A plate carousel on a mobile robot is turned from below, and we need the large gear. Take the lower face of the slewing ring as datum and measure downward.

The ring's rotating inner part has a 55 mm bore, and four M5 threads, 15 mm deep, are free on a 65 mm circle. A fixed plate lies between the ring and the drive: its underside is at 13.9 mm, and its hole is 88 mm across. The steel pinion has 18 teeth of module 1 and 20°, spans 16 to 28 mm, and runs 99 mm from the carousel's axis.

An inductive sensor, 12 mm across, looks up from 28.2 mm at a radius of 58 mm. It must see one mark per turn. Peak torque at the carousel is 11 N m at up to 90°/s, with frequent reversals and only occasional grease. We build 50 robots a year.

Centres of 99 mm with an 18-tooth pinion of module 1 leave 180 teeth, a ratio of 10:1. The tooth force is 11 N m / 0.09 m = 122 N. On a 10 mm face that is about 26 MPa at the root, so aluminium will do. 7075-T6, hard anodised after hobbing, gives the teeth a hard surface against the steel pinion at a third of steel's weight.

The gear must hang below the fixed plate, so rim and hub are one turned piece. The 78 mm hub passes the 88 mm hole with 5 mm to spare all round and holds the toothed rim 3 mm under the plate. A spigot of 54.96 mm, 3 mm high, centres it in the ring's bore, and four M5 screws pass up through the hub.

The pinion is 1 mm wider on each side, so small height errors don't narrow the contact. The sensor's mark is a 20 mm hole at 58 mm radius, wider than the sensor, which otherwise sees metal 1.2 mm away.

The part in build123d (millimetres):

```python
"""Slew gear. z = 0 is its lower face, 26.96 mm below the slewing ring's lower face, and z points up."""

import math
from build123d import *

SHEET_T = 3.04
CLEAR = {2: 2.4, 2.5: 2.9, 3: 3.4, 4: 4.5, 5: 5.5, 6: 6.6, 8: 9, 10: 11}
SLIP = 0.04
LEAD_IN = 0.4
DECK = 670
LOAD_TOP = DECK - SHEET_T
SLEW_HUB = 78
SLEW = dict(bore=55, outer=120, width=15, race=85, inner_pcd=65, outer_pcd=105)
SLEW_SEAT = LOAD_TOP - 2  # the slewing ring's lower face, in a recess of the fixed plate that centres it; the gears' centres hold to 0.1
SLEW_TEETH = 180
GEAR_Z = 638
GEAR_W = 10
HOME_R = 58
DOWN = (Align.CENTER, Align.CENTER, Align.MAX)
FLIP = Rot(180, 0, 0)
FACING = {"+x": Rot(0, 90, 0), "-x": Rot(0, -90, 0), "+y": Rot(-90, 0, 0), "-y": Rot(90, 0, 0), "+z": Rot(0, 0, 0), "-z": FLIP}


def at(x, y, z, facing="+z"):
    return Pos(x, y, z) * FACING[facing]


def circle_of(pcd, count, z=0.0, start=0.0, facing="+z"):
    return [Rot(0, 0, start + 360 * k / count) * at(pcd / 2, 0, z, facing) for k in range(count)]


def outline(corners):
    """A face through corners (x, y); a third number rounds that corner or, if negative, chamfers it."""
    points, edges, ends = [Vector(c[0], c[1]) for c in corners], [], []
    for k, (corner, p) in enumerate(zip(corners, points)):
        size = corner[2] if len(corner) > 2 else 0
        back, on = (points[k - 1] - p).normalized(), (points[(k + 1) % len(points)] - p).normalized()
        half = math.radians(back.get_angle(on)) / 2
        leg = size / math.tan(half) if size > 0 else -size
        a, b = p + back * leg, p + on * leg
        ends.append((a, b))
        if size > 0:
            edges.append(Edge.make_three_point_arc(a, p + (back + on).normalized() * (size / math.sin(half) - size), b))
        elif size:
            edges.append(Edge.make_line(a, b))
    edges += [Edge.make_line(a[1], b[0]) for a, b in zip(ends, ends[1:] + ends[:1]) if (a[1] - b[0]).length > 1e-6]
    face = Face(Wire(edges))
    return face if face.normal_at().Z > 0 else -face


def turned(profile, mode=Mode.ADD):
    """Revolves corners (diameter, z) about z."""
    revolve(Plane.XZ * outline([(c[0] / 2, *c[1:]) for c in profile]), Axis.Z, mode=mode)


def prism(face, axis, start, end, mode=Mode.ADD):
    """Extrudes a section drawn in (y, z), (x, z) or (x, y) along x, y or z."""
    plane, way = {"x": (Plane.YZ, Vector(1, 0, 0)), "y": (Plane.XZ, Vector(0, 1, 0)), "z": (Plane.XY, Vector(0, 0, 1))}[axis]
    extrude(Pos(way * start) * (plane * face), end - start, dir=way, mode=mode)


def holes(places, d, depth):
    with Locations(*places):
        Cylinder(d / 2, depth, align=DOWN, mode=Mode.SUBTRACT)


def gear_outline(module, teeth):
    """Involute teeth of 20 degrees, the first on +x, with a backlash of a tenth of the module."""
    pitch = module * teeth / 2
    base, root, tip = pitch * math.cos(math.radians(20)), pitch - 1.25 * module, pitch + module
    involute = lambda r: math.tan(a := math.acos(min(base / r, 1))) - a
    half = lambda r: (math.pi / 2 - 0.1) / teeth + involute(pitch) - involute(r)
    spot = lambda r, k, side: Vector(r, 0).rotate(Axis.Z, math.degrees(2 * math.pi * k / teeth + side * half(r)))
    low, edges = max(base, root), []
    for k in range(teeth):
        for side in (-1, 1):
            edges.append(Edge.make_three_point_arc(spot(low, k, side), spot(pitch, k, side), spot(tip, k, side)))
            if low > root:
                edges.append(Edge.make_line(spot(root, k, side), spot(low, k, side)))
        edges += [Edge.make_line(spot(tip, k, -1), spot(tip, k, 1)), Edge.make_line(spot(root, k, 1), spot(root, k + 1, -1))]
    face = Face(Wire(edges))
    return face if face.normal_at().Z > 0 else -face


def slew_gear_profile():
    top = SLEW_SEAT - GEAR_Z
    return [(44, 0, -0.5), (SLEW_TEETH + 2, 0), (SLEW_TEETH + 2, GEAR_W), (SLEW_HUB, GEAR_W), (SLEW_HUB, top, -0.5), (SLEW["bore"] - SLIP, top),
            (SLEW["bore"] - SLIP, top + 3, -LEAD_IN), (44, top + 3)]


with BuildPart() as gear:
    prism(gear_outline(1, SLEW_TEETH), "z", 0, GEAR_W)
    holes([Pos(0, 0, GEAR_W)], 60, GEAR_W)
    turned([slew_gear_profile()[0], (SLEW_HUB, 0), *slew_gear_profile()[4:]])
    holes(circle_of(SLEW["inner_pcd"], 4, 0, 45, "-z"), CLEAR[5], 40)
    holes([Pos(HOME_R, 0, GEAR_W)], 20, GEAR_W)  # the home sensor finds this hole

result = gear.part
```
